This part carries a server's motherboard, slides in from the rear and closes the back round the ports. Datum: x from chassis centre, y forward from the rear panel's outer face, z from the underside.

- Walls: x ±89. Ledges reach in to ±82.5, tops at z 42.4; others above, undersides at 50.3.
- Supplies end at z 42; card frames start at 62.2, but for an 8 mm wide screw tab on each, which hangs inside the rear wall to 52.5.
- Rear panel threads, M3: x ±93.2, z 55.5.
- Board: 166 × 582, from y 4, underside z 45.4. Fixings: x ±78 at y 28, 190, 380, 578; and (0, 561).
- Port housings at y 0, centred near z 54: 16 × 13.5 at x −35, 32 × 13.5 at 37.5, 14.6 × 14.8 at 68. VGA shell 17.4 × 8.2 at −68, 4 mm posts 12.5 either side.
- Keys, 5 mm: x −13, −4.5, z 53.5. Pinholes: x 4.7, z 52 and 56. Status lamp: x 9.5, z 57.
- M3 screws: card frames x −22, 17, z 56.5; pull handle x −19.5, 16.5, z 48.5, 60 N.

3,000 yearly.

One sheet can be both shelf and port wall, which keeps the ports in line with the board. I punch and fold it from 1 mm galvanised steel.

The floor is 177 mm wide, 0.5 mm clear of each wall. Its side rims rise to z 50, so they run under the upper ledges with 0.3 mm play and stiffen the long edges. Nine 4.2 mm holes take clinched 3 mm standoffs, which set the board's height.

The rear wall stands outside the panel and rises to z 62. Its two ears reach x ±97 for the fixing screws. The openings for the RJ45 and USB housings are smaller than the housings, which therefore close them from behind. The VGA opening, 18.4 × 10 mm, lets the shell through. The handle's screws pass through the same wall, so the pull goes straight into the sheet. Three 2.4 mm holes sit beside the keys.

CAD program (OpenSCAD, mm):

```openscad
// Tray.

$fn = 96;

SIDES = [1, -1];
T = 1;  // thickness
R = 1;  // inside radius
BEND = R + T;
M3_CLEAR = 3.2;
STANDOFF_D = 4.2;
BOARD_T = 1.6;
TRAY_Z = 42.4;
TRAY_HALF = 88.5;
TRAY_END = 590;
TRAY_RIM = 50;
PORT_TOP = 62;
MB_Z = TRAY_Z + 3;
MB_TOP = MB_Z + BOARD_T;
MB_HOLES = concat([for (x = [-78, 78], y = [28, 190, 380, 578]) [x, y]], [[0, 561]]);
VGA_X = -68;
MLAN_X = -35;
LAN_X = 37.5;
USB_X = 68;
PORT_Z = MB_TOP + 6.5;
REAR_BUTTON_X = [-13, -4.5];
TRAY_HANDLE_X = [-19.5, 16.5];
TRAY_HANDLE_Z = 48.5;
LP_SCREW_X = [-22, 17];

TRAY_SCREWS = [for (s = SIDES) [s * 93.2, 55.5]];
TRAY_HANDLE_SCREWS = [for (x = TRAY_HANDLE_X) [x, TRAY_HANDLE_Z]];
FRAME_SCREWS = [for (x = LP_SCREW_X) [x, 56.5]];

eps = 0.01;

// Points of a quarter arc about c, from angle a to angle b.
function arc(c, r, a, b) =
    let (n = $fn / 4)
    [for (i = [0:n]) let (t = a + (b - a) * i / n) c + r * [cos(t), sin(t)]];

// Cutter through the rear wall, from a 2D shape drawn in x and z.
module wall_cut() {
    translate([0, eps, 0])
        rotate([90, 0, 0])
            linear_extrude(T + 2 * eps)
                children();
}

// Round cutters through the rear wall, at points given as x and z.
module pierce(points, d) {
    wall_cut()
        for (p = points)
            translate(p) circle(d = d);
}

// floor with its two side rims
module floor() {
    left = [BEND - TRAY_HALF, TRAY_Z + BEND];
    right = [TRAY_HALF - BEND, TRAY_Z + BEND];
    translate([0, TRAY_END, 0])
        rotate([90, 0, 0])
            linear_extrude(TRAY_END - 3)
                polygon(concat(
                    [[-TRAY_HALF, TRAY_RIM]],
                    arc(left, BEND, 180, 270),
                    arc(right, BEND, 270, 360),
                    [[TRAY_HALF, TRAY_RIM], [TRAY_HALF - T, TRAY_RIM]],
                    arc(right, R, 360, 270),
                    arc(left, R, 270, 180),
                    [[T - TRAY_HALF, TRAY_RIM]]
                ));
}

// rear wall, bent up from the floor
module wall() {
    bend = [R, TRAY_Z + BEND];
    translate([BEND - TRAY_HALF, 0, 0])
        rotate([90, 0, 90])
            linear_extrude(2 * (TRAY_HALF - BEND))
                polygon(concat(
                    [[-T, PORT_TOP]],
                    arc(bend, BEND, 180, 270),
                    [[5, TRAY_Z], [5, TRAY_Z + T]],
                    arc(bend, R, 270, 180),
                    [[0, PORT_TOP]]
                ));
}

// screw ears at both ends of the wall
module ears() {
    rotate([90, 0, 0])
        linear_extrude(T)
            translate([0, 55.5])
                offset(r = 1.5)
                    square([194 - 2 * 1.5, 8 - 2 * 1.5], center = true);
}

module standoff_holes() {
    for (p = MB_HOLES)
        translate([p[0], p[1], TRAY_Z - eps])
            cylinder(d = STANDOFF_D, h = T + 2 * eps);
}

module tray() {
    difference() {
        union() {
            floor();
            wall();
            ears();
        }

        for (p = [[VGA_X, 18.4, 10], [MLAN_X, 15, 12], [LAN_X, 31, 12], [USB_X, 14, 13]])
            wall_cut()
                translate([p[0], PORT_Z + 0.5])
                    square([p[1], p[2]], center = true);

        pierce([for (s = SIDES) [VGA_X + s * 12.5, PORT_Z + 0.5]], STANDOFF_D);
        pierce([for (x = REAR_BUTTON_X) [x, PORT_Z]], 5.6);
        pierce([[4.7, 52], [4.7, 56], [9.5, 57]], 2.4);  // two pinholes and the status lamp
        pierce(concat(TRAY_SCREWS, FRAME_SCREWS, TRAY_HANDLE_SCREWS), M3_CLEAR);

        standoff_holes();
    }
}

tray();
```
